- Holds a NEMA 17 stepper beside a camshaft housing and keeps the camshaft's bearings in; 150 a year.
- Datum: the camshaft's axis, 45 mm above the base. The housing's rear face is 44 mm wide and has M4 threads at x = ±14, z = ±24.
- An 8 mm shaft comes out through the part. Round it, a bearing of 16 mm outside diameter ends level with the face. Only its outer ring, from 13.8 mm diameter outward, may be pressed; the shield inside that lies 0.3 mm deeper.
- Motor axis at x = 51.6, z = 0: pilot 22 mm, four M3 on a 31 mm square. It must slide 3 mm along x to tension a belt.
- Belt pull up to 100 N, 11.5 mm behind the part.
- A block 10 mm high stands on the base just behind the housing.

One flat plate can do both jobs, as the motor and the bearings end in the same plane. I laser-cut it from 4 mm 5052 sheet, with no bends.

The shaft's hole is 13 mm. It clears the inner ring, and the metal round it bears on the outer one. From 13 to 13.8 mm diameter the plate stands over the shield, 0.3 mm clear of it. Four 4.5 mm holes take the housing's screws. For the belt, the pilot's hole is a slot 22.2 wide and 25.2 long, and the M3 holes are slots 6.4 long, which gives the 3 mm of movement.

The belt pulls 13.5 mm from the plate's middle: 1.35 N·m. Beside the pilot slot 41.8 mm of the 64 mm height is left, so the stress is 1,350 / (41.8 × 4² / 6) = 12 MPa.

The plate reaches 32 mm above and below the axis. Its lower edge is then 13 mm over the base and clears the block by 3 mm.

The model, in build123d:

```python
"""Ejector motor plate. z is 0 at the base, 45 under the camshaft's axis; y is 0 at the housing's rear face."""

from build123d import *

def grid(across, along):
    return [(a, b) for a in across for b in along]


def both(size, about=0):
    return (about - size, about + size)


def moved(points, a=0, b=0):
    return [(p + a, q + b) for p, q in points]


CLEARANCE = {2: 2.4, 2.5: 2.9, 3: 3.4, 4: 4.5, 5: 5.5, 6: 6.6, 8: 9, 10: 11}
COUNTERBORE = {2: 4.4, 2.5: 5, 3: 6.5, 4: 8, 5: 10, 6: 11, 8: 15, 10: 18}
BELT_TAKE_UP = 3  # each stepper slides so far in its slots, to tension its belt
STEPPER_HOLES = grid(both(15.5), both(15.5))
CAM_Z = 45
EJECTOR_HALF = 22
EJECTOR_MOTOR = [(51.6, CAM_Z)]  # for a belt of 82 teeth
MOTOR_PLATE_T, MOTOR_PLATE_HOLES = 4, grid(both(14), both(24, CAM_Z))
WAYS = {"+x": (1, 0, 0), "-x": (-1, 0, 0), "+y": (0, 1, 0), "-y": (0, -1, 0), "+z": (0, 0, 1), "-z": (0, 0, -1)}
CUT = Mode.SUBTRACT
HANGING = (Align.CENTER, Align.CENTER, Align.MAX)
CENTRE = [(0, 0)]


def face(side, level, points=CENTRE):
    """Places on the face that looks toward side, z pointing out of it. Points are (x, y), (x, z) or (y, z)."""
    k = "xyz".index(side[1])
    return [Plane((*p[:k], level, *p[k:]), x_dir=(0, 1, 0) if k == 0 else (1, 0, 0), z_dir=WAYS[side]).location for p in points]


def block(x, y, z, mode=Mode.ADD, corner=0, along=Axis.Z, edge=0):
    """A box between the limits x, y and z; its edges along one axis rounded (corner) or bevelled (edge)."""
    box = Solid.make_box(*(abs(b - a) for a, b in (x, y, z)), Plane((min(x), min(y), min(z))))
    if corner:
        box = box.fillet(corner, box.edges().filter_by(along))
    if edge:
        box = box.chamfer(edge, None, box.edges().filter_by(along))
    add(box, mode=mode)


def hole(spots, d, depth):
    with Locations(*spots):
        Cylinder(d / 2, depth, align=HANGING, mode=CUT)


def screw_hole(spots, size, depth, sunk=0):
    hole(spots, CLEARANCE[size], depth)
    if sunk:
        hole(spots, COUNTERBORE[size], sunk)


def slot(spots, length, width, depth):
    with BuildSketch(mode=Mode.PRIVATE) as shape:
        SlotOverall(length, width)
    for spot in spots:
        extrude(spot * shape.sketch.face(), depth, dir=-Plane(spot).z_dir, mode=CUT)


def stepper_slots(side, level, at, t, widths=(22.2, CLEARANCE[3])):
    """For the pilot and the four screws of a NEMA 17 motor, along x."""
    for points, width in zip(([at], moved(STEPPER_HOLES, *at)), widths):
        slot(face(side, level, points), width + BELT_TAKE_UP, width, t)


with BuildPart() as plate:
    block((-EJECTOR_HALF, EJECTOR_MOTOR[0][0] + 24), (0, MOTOR_PLATE_T), both(32, CAM_Z), corner=4, along=Axis.Y)
    hole(face("-y", 0, [(0, CAM_Z)]), 13, MOTOR_PLATE_T)
    screw_hole(face("-y", 0, MOTOR_PLATE_HOLES), 4, MOTOR_PLATE_T)
    stepper_slots("-y", 0, EJECTOR_MOTOR[0], MOTOR_PLATE_T)

result = plate.part
```
